A landing leg has to be fixed under the hub of a 5 kg hexacopter so that it can be swapped in the field.

Datum: the point where the leg's axis meets the hub's flat underside, x outboard, y fore and aft. The leg is a 16 mm tube that leans outboard by 24° from vertical. Its upper end stops 5 mm from the datum, measured along its axis. A 3.2 mm hole crosses it at 15 mm from the datum, parallel to y.

The hub offers four M3 threads, facing down, at x = 14, y = ±16 and x = -20, y = ±13. The battery's tray, 108 mm below the hub, begins 28 mm inboard, and the battery may be as wide as the tray.

In a landing the ground pushes up with 74 N at the leg's foot, 414 mm along the axis. The leg must not rattle or turn, and must come out while this part stays on the hub. Wet grass is normal. 2,000 a year.

The foot is 414 x sin 24° = 168 mm outboard, so the joint carries 12.4 N m. A slanted barrel on a flat flange is awkward to machine but easy to mould, and at 2,000 a year glass-filled nylon, PA6-GF30, pays for its tool.

The flange is 44 x 42 x 4 mm. Landing presses its outboard edge, 19 mm out, against the hub and pulls the inboard screws with about 140 N each.

The barrel is 22 mm across at its mouth and takes the tube 25 mm deep, onto a shoulder. Draft would leave the tube loose, so the 16.05 mm seat is drilled after moulding. A 2.5 mm slit on the inboard side runs 19 mm up from the mouth, and one screw through two lugs pinches it shut. The lugs run on to the flange as ribs, toward the pulled screws, and a thinner rib stands outboard.

A bolt across the barrel at 15 mm meets the leg's hole. It keeps the leg in and stops it turning.

CAD program (CadQuery, mm):

```python
"""Leg socket. Hidden under the hub. Z is the leg's axis, +X looks outboard, and the flange's top face passes through the origin."""

from math import radians, tan
import cadquery as cq

LEG_SPLAY = 24
SCREW_HOLE = 3.2  # clearance for M3
DRAFT, LEAD_IN, BLEND_R = 1, 0.5, 1  # of the mouldings
DRILL_POINT = 0.3  # height of a 118 degree point, by diameter
LEG_BORE = 16.05  # without draft: drilled after moulding
BARREL_D = 22
SOCKET_LENGTH, SOCKET_FLOOR, SOCKET_VENT = 30, 5, 13.5
SOCKET_SLIT, SOCKET_SLIT_END, SOCKET_SLIT_R = 2.5, 11, 0.6
FLANGE, FLANGE_OFFSET, FLANGE_THICK, FLANGE_R = (44, 42), -3, 4, 5
FLANGE_SCREWS = [(x, side * y) for x, y in ((14, 16), (-20, 13)) for side in (1, -1)]  # from the leg's axis: it fits one way only; 0.4 N m
FLANGE_TAPER = 0.1  # draft
RIB_THICK, RIB_INSET = 2.5, 1.5
LUG_REACH, LUG_WIDTH = 17.5, 10  # the lugs beside the slit run on to the flange as ribs
PINCH_X, PINCH_Z, PINCH_GRIP = 13, 25, 9
CROSS_BOLT_Z, CROSS_BOLT_GRIP, SPOT_FACE_D = 15, 20, 8
SOCKET_SEATS = [((-PINCH_X, -PINCH_Z), PINCH_GRIP / 2), ((0, -CROSS_BOLT_Z), CROSS_BOLT_GRIP / 2)]
FLANGE_PLANE = cq.Plane.XY().rotated((0, LEG_SPLAY, 0))

rise = SOCKET_LENGTH + FLANGE[0] / 2


def drafted_section(width, height, draft):
    """A trapezoid across the socket, width wide at the mouth and narrowing upwards by draft on each side."""
    low, high = width / 2, width / 2 - height * tan(radians(draft))
    return (
        cq.Workplane("YZ", origin=(0, 0, -SOCKET_LENGTH))
        .polyline([(-low, 0), (low, 0), (high, height), (-high, height)])
        .close()
    )


def gusset(side, reach, thick):
    """A drafted rib of the socket, from reach at the mouth to the flange's end on that side."""
    tip = FLANGE_PLANE.toWorldCoords((FLANGE_OFFSET + side * (FLANGE[0] / 2 - RIB_INSET), 0, -FLANGE_THICK / 2))
    return (
        cq.Workplane("XZ")
        .polyline([(0, -SOCKET_LENGTH), (side * reach, -SOCKET_LENGTH), (tip.x, tip.z), (0, -FLANGE_THICK / 2)])
        .close()
        .extrude(thick, both=True)
        .intersect(drafted_section(thick, rise, -DRAFT / 2).extrude(FLANGE[0], both=True))
    )


def socket_slit(depth):
    """The drafted gap between the socket's lugs, from the mouth up."""
    return (
        drafted_section(SOCKET_SLIT, depth, DRAFT / 2)
        .extrude(-FLANGE[0])
        .edges("|X")
        .edges(">Z")
        .fillet(SOCKET_SLIT_R)
    )


# The flange's sides run along the leg's axis, so its underside is shifted in the flange's plane
top = cq.Sketch().rect(*FLANGE).vertices().fillet(FLANGE_R).reset()
bottom = (
    cq.Sketch()
    .rect(FLANGE[0] - 2 * FLANGE_TAPER, FLANGE[1] - 2 * FLANGE_TAPER)
    .vertices()
    .fillet(FLANGE_R - FLANGE_TAPER)
    .reset()
)
shift = FLANGE_THICK * tan(radians(LEG_SPLAY))
flange = (
    cq.Workplane(FLANGE_PLANE)
    .placeSketch(
        bottom.moved(cq.Location(cq.Vector(FLANGE_OFFSET + shift, 0, -FLANGE_THICK))),
        top.moved(cq.Location(cq.Vector(FLANGE_OFFSET, 0, 0))),
    )
    .loft(ruled=True)
)

barrel = (
    cq.Workplane("XY", origin=(0, 0, -SOCKET_LENGTH))
    .circle(BARREL_D / 2)
    .extrude(rise, taper=-DRAFT)
    .cut(cq.Workplane(FLANGE_PLANE).rect(2 * rise, 2 * rise).extrude(rise))
)
socket = flange.union(barrel)
underside = socket.faces(cq.selectors.DirectionSelector(FLANGE_PLANE.zDir * -1)).val()
socket = socket.newObject(underside.innerWires()[0].Edges()).fillet(BLEND_R)

socket = socket.union(gusset(-1, LUG_REACH, LUG_WIDTH).cut(socket_slit(rise)))
socket = socket.union(gusset(1, BARREL_D / 2 - RIB_INSET, RIB_THICK))

# the bore, with its lead-in and the drill's cone, on which the tube's end seats
bore = (
    cq.Workplane("XZ")
    .polyline(
        [
            (0, -SOCKET_LENGTH),
            (LEG_BORE / 2 + LEAD_IN, -SOCKET_LENGTH),
            (LEG_BORE / 2, -SOCKET_LENGTH + LEAD_IN),
            (LEG_BORE / 2, -SOCKET_FLOOR),
            (0, -SOCKET_FLOOR + LEG_BORE * DRILL_POINT),
        ]
    )
    .close()
    .revolve(360, (0, 0, 0), (0, 1, 0))
)
vent = cq.Workplane("XY", origin=(0, 0, -SOCKET_FLOOR)).circle(SOCKET_VENT / 2).extrude(rise, taper=DRAFT)
socket = socket.cut(bore).cut(vent).cut(socket_slit(SOCKET_LENGTH - SOCKET_SLIT_END))

for place, seat in SOCKET_SEATS:
    socket = socket.cut(cq.Workplane("XZ").center(*place).circle(SCREW_HOLE / 2).extrude(seat, both=True))
    for side in (1, -1):
        socket = socket.cut(
            cq.Workplane("XZ")
            .workplane(offset=side * seat)
            .center(*place)
            .circle(SPOT_FACE_D / 2)
            .extrude(side * FLANGE_THICK)
        )

socket = socket.cut(
    cq.Workplane(FLANGE_PLANE).pushPoints(FLANGE_SCREWS).circle(SCREW_HOLE / 2).extrude(-FLANGE_THICK)
)

result = socket
```
